Sliding lock of a drone's parcel latch. Datum: middle of the housing's lower edge, on the sliding floor; x is the opening direction, y up, z toward the cover at 8.4.

- **Guides:** ceilings y 33 (x below 2.8) and 30.4 (beyond); ledges y 14.3 (x −20.8 to −2.1) and 4.5 (x 4.3 to 17.1).
- **Stops:** x 2.6 shut (y 15.2 to 22.5), 15.9 open (y 23.1 to 30.4). Below the open stop there is room to x 20.8, but a screw post fills the corner beyond x 17.1, up to y 7.5.
- **Crank pin:** 3.8 across, z 0.7 to 2.7, radius 6 about (−14.3, 24.2), swings over the top from 120° to 30°; the arm and its hub, 7 across, lie above it. The servo's collar, 11.6 across about the same centre, comes down to z 7.9.
- **Spring:** 4.5 across, 25 long shut, ends at (16.9, 26.5), z 4.2. A 2.2 hole through the floor at (5.3, 26.5) takes a pin that holds it back during assembly.
- **Hook:** above z 2.5, on a pivot at (6.5, 12.4); its spur sweeps up to y 17.6. Its land, y 7.9, ends at x 12.2 and pushes up with 32 N; free it after 1.6 travel. A recess 2.2 deep in its back, with a wall at x 10.2, y 6.3 to 8.8, lets you drag it open.
- **Hand opening:** through a top slot, x −11 to 2.8, z 5 to 8.4; housing top y 35.

600 a year.

One printed slide does four jobs: it locks the hook, frees it, shows the state and opens by hand.

The leg's flat is 1.6 mm long and parallel to the travel, so the hook's 32 N can't move the bolt. The knee above it sees 157 N·mm on a 4.1 × 7.9 mm section, about 7 MPa. Behind the flat, a 0.8 mm nose pushes the hook shut on the return.

The crank pushes a flat face taller than the pin's circle, so the pin has no edge to run off. This toe and the lower arm are webs 2 mm thick, which pass behind crank arm and hook. The arm holds a 1.5 mm steel stud that drags the hook open if a cord sticks. A tail lengthens the guide to 28 mm, and with 0.2 mm of play a side the bolt tilts less than a degree.

The spring lies in a 5 mm bore. The tab stands 2 mm above the housing.

It is printed solid in PETG on its inner face, so the sliding faces stand upright. The tab then overhangs by 4.2 mm, 5.1 mm above the bed, and needs a support under it.

The model, in CadQuery:

```python
"""Bolt, drawn shut. x and y are the housing's; z 0 is the bolt's inner face, 0.25 above the sliding floor."""

from math import cos, radians
import cadquery as cq

PLAY = 0.3  # running clearance in the plane of the latch
GUIDE_PLAY = 0.2  # at the bolt's guides
END_PLAY = 0.25  # running clearance across that plane
SMALL_CLEAR = 2.2
CAP_D = 3.8
SERVO_X, SERVO_Y = -14.3, 24.2  # the shaft in the module
MODULE_H = 35
BASE_T = 10
FLOOR_T = 1.6
TOP_WALL = 2
PIVOT = (6.5, 12.4)
CEILING = MODULE_H - TOP_WALL
LAND_DROP = 4.5
LAND_TO = 5.7
CRANK_R, CRANK_REST = 6, 120  # the pin swings over the top, from 120 to 30 degrees
LOST_MOTION = 0.7  # the spline sets the horn to half a tooth, 0.8 at the pin: this takes up all but 0.1, by which the bolt may rest open
STROKE = 8.4  # the crank moves it 7.5, and 8.3 at dead centre
BOLT_T = BASE_T - FLOOR_T - 2 * END_PLAY
WEB_T = 2
TAB_FROM, TAB_W, TAB_T, TAB_PROUD, TAB_R = -10.3, 3.2, 2.8, 2, 0.8
GUSSET = 1.2  # widens the tab's root inside the slot
BAR_TO, BAR_H, BAR_Y = 7.5, 7.4, 26.5
BAR_LOW, BAR_HIGH = BAR_Y - BAR_H / 2, BAR_Y + BAR_H / 2
TOE_FROM = SERVO_X + CRANK_R * cos(radians(CRANK_REST)) + CAP_D / 2 + LOST_MOTION  # the crank's face, taller than the pin's circle
TOE_TO, TOE_Y, TAIL_FROM, TAIL_H = -10.8, 14.5, -20.3, 3  # the tail lengthens the guide to 28
RELIEF_R, RELIEF_DEPTH = 6.3, 0.8  # clears the servo's collar
STOP_X, STOP_H, KNEE_Y = 2.6, 2, (17, 19.5)  # the base's face that stops bolt and spur, and the knee that passes over the spur
LOCK, NOSE_R = 1.6, 0.8  # the flat that stands on the hook's land, and the nose behind it
LEG_TO, LEG_Y = PIVOT[0] + LAND_TO, PIVOT[1] - LAND_DROP
LEG_FROM = LEG_TO - LOCK - NOSE_R
STUD_HOLE = 1.55
STUD_DROP = 5.8
STUD = (PIVOT[0], PIVOT[1] - STUD_DROP)
ARM_FROM, ARM_TO, ARM_Y, ARM_RISE = 4.6, 8.4, 4.7, (7.9, 11.3)  # the web that carries the stud, and slides on a ledge
POST_R = 2.1  # round the lower cover screw
SPRING_FITTED = 25
SPRING_BORE, SPRING_SEAT = 5, 1
BLOCK_X = BAR_TO + STROKE  # the bar's end meets this solid corner of the base: the open stop
SPRING_TO = BLOCK_X + SPRING_SEAT
SPRING_FROM = SPRING_TO - SPRING_FITTED
KEEPER = (5.3, BAR_Y)  # a 2 mm pin through floor and bolt keeps the spring in its bore until the cover is on

top, tab_to, tab_top = CEILING - GUIDE_PLAY, TAB_FROM + TAB_W, MODULE_H + TAB_PROUD

# bar, knee and leg
bar = (
    cq.Workplane("XY")
    .polyline([(TAB_FROM, top), (TAB_FROM, BAR_LOW), (STOP_X, BAR_LOW), (STOP_X, BAR_LOW - STOP_H), (LEG_FROM, KNEE_Y[0]),
               (LEG_FROM, LEG_Y), (LEG_TO, LEG_Y), (LEG_TO, KNEE_Y[1]), (BAR_TO, BAR_LOW), (BAR_TO, BAR_HIGH),
               (tab_to + GUSSET, BAR_HIGH), (tab_to + GUSSET, top)])
    .close()
    .extrude(BOLT_T)
    .edges(cq.selectors.NearestToPointSelector((LEG_FROM, LEG_Y, BOLT_T / 2)))
    .fillet(NOSE_R)
)

# the toe with its tail, and the stud's arm
toe = (
    cq.Workplane("XY")
    .polyline([(TOE_FROM, top), (TOE_FROM, TOE_Y + TAIL_H), (TAIL_FROM, TOE_Y + TAIL_H), (TAIL_FROM, TOE_Y), (TOE_TO, TOE_Y),
               (TOE_TO, BAR_LOW), (TAB_FROM, BAR_LOW), (TAB_FROM, top)])
    .close()
    .extrude(WEB_T)
)
arm = (
    cq.Workplane("XY")
    .polyline([(ARM_FROM, ARM_Y), (ARM_TO, ARM_Y), (ARM_TO, LEG_Y), (LEG_TO, LEG_Y), (LEG_TO, ARM_RISE[1]), (LEG_FROM, ARM_RISE[1]),
               (ARM_FROM, ARM_RISE[0])])
    .close()
    .extrude(WEB_T)
    .edges(cq.selectors.NearestToPointSelector((ARM_TO, LEG_Y, WEB_T / 2)))
    .fillet(POST_R)
)

tab = (
    cq.Workplane("XY", origin=(0, 0, BOLT_T - TAB_T))
    .polyline([(TAB_FROM, top), (tab_to + GUSSET, top), (tab_to, MODULE_H), (tab_to, tab_top), (TAB_FROM, tab_top)])
    .close()
    .extrude(TAB_T)
    .edges("|Z")
    .edges(">Y")
    .fillet(TAB_R)
)

bolt = bar.union(toe).union(arm).edges("<Z").chamfer(GUIDE_PLAY).union(tab)
bolt = (
    bolt.copyWorkplane(cq.Workplane("XY", origin=(*STUD, WEB_T)))
    .cskHole(STUD_HOLE, STUD_HOLE + 2 * GUIDE_PLAY, 90, WEB_T)
    .copyWorkplane(cq.Workplane("XY", origin=(SERVO_X, SERVO_Y, BOLT_T)))
    .hole(2 * RELIEF_R, RELIEF_DEPTH)
    .copyWorkplane(cq.Workplane("YZ", origin=(BAR_TO, BAR_Y, BOLT_T / 2)))  # the spring's bore
    .cskHole(SPRING_BORE, SPRING_BORE + 2 * PLAY, 90, BAR_TO - SPRING_FROM)
    .copyWorkplane(cq.Workplane("XY", origin=(*KEEPER, BOLT_T)))
    .hole(SMALL_CLEAR, BOLT_T)
)

result = bolt
```
